A pool robot blows a water jet out of its hood, and when that pump rests the outlet has to close, or the other pump would suck through it. Design the flap. It hangs on a fixed 2.5 mm pin between walls 78.4 mm apart, which close to 77.4 mm at the foot. Its flat seat leans 33° from upright, 1.55 mm behind the pin's axis, and ends at a sill 59 mm down the slope. The seat starts 3.3 mm below the axis; above that the hood stands back to 3.3 mm inboard of it, which leaves room for a knuckle. The hood's lip behind the pin has two notches, 6 mm wide and 18.5 mm each side of the middle. Their backs run from 3.4 mm inboard and 1.6 mm above the pin to 4.8 mm inboard and 3.6 mm above. The flap must stop there at 42° open, as a handle lies above. The jet has about 0.7 N, and there is no power to move the flap.

The jet opens it, and weight and the other pump's suction shut it, so it has to be light and free. I mould it in ASA, for the sun: a 1.8 mm panel, 58 x 76.6 mm, with a raised rim 1.7 mm wide that keeps it flat.

The bore is 2.9 mm on the 2.5 mm pin. That play lets the panel settle flat on its seat instead of hanging on the hinge. The knuckle is open underneath over the middle 58 mm. Only about 10 mm of closed bore is left at each end, which short side pins can form.

Two tabs, 4.4 mm wide, stand behind the hinge and meet the backs of the notches at 42°, so the stop needs no extra piece. The weak point is the closing force: ASA weighs little in water, so the flap may hang ajar until the other pump starts.

CAD program (CadQuery, mm):

```python
"""Rear flap, drawn lying flat: y is the pin's axis, x runs down the slope and z out of the flap's face."""

import cadquery as cq

DRAFT = 1
HINGE_D = 2.5
FLAP_LENGTH = {1: 57, -1: 58}
TAB_Y = {1: 22.5, -1: 18.5}
FLAP_HALF, FLAP_UNDER, FLAP_RIM, KNUCKLE_R = 38.3, -1.5, 2.8, 2.9
FLAP_BORE = HINGE_D + 0.4  # loose enough for the flap to lie flat on its seat
TAB = {1: [(-2.8, 0), (-3.5, 5.6), (-0.7, 6.5), (0.8, 0)], -1: [(-2.8, 0), (-5.6, 2.2), (-3.3, 4.6), (0.8, 0.5), (0.8, 0)]}


def tapered(x0, x1, y0, y1, z0, z1, corner=0.0, draft=DRAFT):
    """A block of these sizes at z0 that narrows toward z1 by its draft."""
    outline = cq.Sketch().rect(x1 - x0, y1 - y0)
    if corner:
        outline = outline.vertices().fillet(corner).reset()
    return (
        cq.Workplane("XY", origin=((x0 + x1) / 2, (y0 + y1) / 2, z0))
        .placeSketch(outline)
        .extrude(z1 - z0, taper=draft)
    )


def rod(half, d):
    """A round bar along y."""
    return cq.Workplane("XZ").circle(d / 2).extrude(half, both=True)


end = -1

part = tapered(0, FLAP_LENGTH[end], -FLAP_HALF, FLAP_HALF, FLAP_UNDER, FLAP_RIM, corner=3, draft=2)
part = part.cut(tapered(4, FLAP_LENGTH[end] - 1.7, -FLAP_HALF + 1.7, FLAP_HALF - 1.7, FLAP_RIM + 0.1, FLAP_UNDER + 1.8, corner=2, draft=8))
part = part.union(rod(FLAP_HALF + 0.6, 2 * KNUCKLE_R))
for side in (1, -1):
    part = part.union(
        cq.Workplane("XZ", origin=(0, side * TAB_Y[end], 0)).polyline(TAB[end]).close().extrude(2.2, both=True)
    )
part = part.cut(rod(40, FLAP_BORE))
part = part.cut(tapered(-FLAP_BORE / 2 - 0.15, FLAP_BORE / 2 + 0.15, -29, 29, -4, 0.2))  # open underneath between the two knuckles

result = part
```
